The turning cap of a drone's outer-rotor motor: it joins magnet ring, shaft and propeller. Datum: top of the upper bearing, upward positive, in mm.

- Preload spring on the bearing's inner ring: 22 outside, fills 0 to 1.
- Shaft: steel, 18.03 in the bell; its head, 22 across, rests on the bell at 15.
- Magnet ring: bore 130, outside 134, top at 3; magnets line the bore from -2 down. To be centred and bonded.
- Winding: reaches 3, between radii 47 and 60. It needs cooling air.
- Propeller: seats at 15, centred on the shaft's head, hub 56 across, four M6 screws on a 36 circle, reaching 10 below the seat.
- Torque 22 N m, thrust 430 N, 3,800 rpm.
- Winding heat, rain.
- 480 a year.

Ring, shaft and propeller must run true to each other, so the ring's spigot and the shaft's bore are turned in one set-up.

The shaft is shrunk in, 0.03 mm tight. That leaves a lasting tension of at most 69,000 × 0.03 / 18 = 115 MPa round the bore. Under such tension 7075 can crack in damp air; 6061 does not, and it is strong enough.

The hub is 50 mm across and 10 mm thick, the full reach of the propeller's screws. A boss of 22 mm reaches down to the spring. The disc between hub and rim is 3.5 mm thick and clears the winding by 2 mm. A spigot of 129.94 mm leaves 0.06 mm for glue in the magnet ring.

Six windows let air through and leave spokes 12 mm wide. At mid-radius each carries 22 / 0.046 / 6 = 80 N, which bends it to about 13 MPa. The windows' corners are rounded to 5 mm.

The model, in CadQuery:

```python
"""Bell. Here z = 0 is the face that the motor stands on, 46 mm below the brief's datum."""

from math import cos, hypot, radians, sin, sqrt
import cadquery as cq


def polar(r, bearing, side=0):
    """A point r out along a bearing (clockwise from +y), and side to the left of that line."""
    s, c = sin(radians(bearing)), cos(radians(bearing))
    return r * s - side * c, r * c + side * s


def broken(*corners):
    """A turned profile of (diameter, z); a third number is the chamfer at that corner."""
    points = []
    for k, (d, z, *size) in enumerate(corners):
        for other in (corners[k - 1], corners[k + 1]) if size else [None]:
            share = size[0] / hypot((other[0] - d) / 2, other[1] - z) if other else 0
            points.append((d + (other[0] - d) * share, z + (other[1] - z) * share) if other else (d, z))
    return points


LEAD_IN = 0.5
MOTOR_D = 134
BEARING_W = 10
UPPER_BEARING = 36
TOWER_TOP, WAVE_H = UPPER_BEARING + BEARING_W, 1  # the shaft slides in both bearings, and a wave spring alone sets their preload
MAGNET_TOP = 49
FLUX_BORE = 130
BELL_Z, BELL_CEILING, BELL_TOP, HUB_D, HUB_TOP, SPOKES, SPOKE_W = 45, 51, 54.5, 50, 61, 6, 12
HEAD_D = 22
HUB_BORE = 18
HUB_Z = TOWER_TOP + WAVE_H
BOND = 0.06
PROP_PCD = 36
BELL = broken(
    (125, BELL_Z), (FLUX_BORE - BOND, BELL_Z, LEAD_IN), (FLUX_BORE - BOND, MAGNET_TOP), (MOTOR_D, MAGNET_TOP), (MOTOR_D, BELL_TOP, 1.5), (HUB_D + 8, BELL_TOP), (HUB_D, BELL_TOP + 4),
    (HUB_D, HUB_TOP, LEAD_IN), (HUB_BORE, HUB_TOP, LEAD_IN), (HUB_BORE, HUB_Z), (HEAD_D, HUB_Z), (HEAD_D, BELL_CEILING), (125, BELL_CEILING))


def bell_window():
    """One of the windows between the bell's spokes, about +x."""
    inner, outer = HUB_D / 2 + 7, 60
    (x1, y1), (x2, y2) = [
        polar(sqrt(r**2 - (SPOKE_W / 2) ** 2), 90 - 180 / SPOKES, -SPOKE_W / 2) for r in (inner, outer)
    ]
    return (
        cq.Workplane("XY", origin=(0, 0, BELL_CEILING))
        .moveTo(x1, -y1)
        .lineTo(x2, -y2)
        .threePointArc((outer, 0), (x2, y2))
        .lineTo(x1, y1)
        .threePointArc((inner, 0), (x1, -y1))
        .close()
        .extrude(10)
        .edges("|Z")
        .fillet(5)
    )


window = bell_window()
bell = (
    cq.Workplane("XZ")
    .polyline([(d / 2, z) for d, z in BELL])
    .close()
    .revolve(360, (0, 0, 0), (0, 1, 0))
)
for k in range(SPOKES):
    bell = bell.cut(window.rotate((0, 0, 0), (0, 0, 1), k * 360 / SPOKES))

result = (
    bell.faces(">Z")
    .workplane(origin=(0, 0, HUB_TOP))
    .polarArray(PROP_PCD / 2, 45, 360, 4)
    .hole(6)
)
```
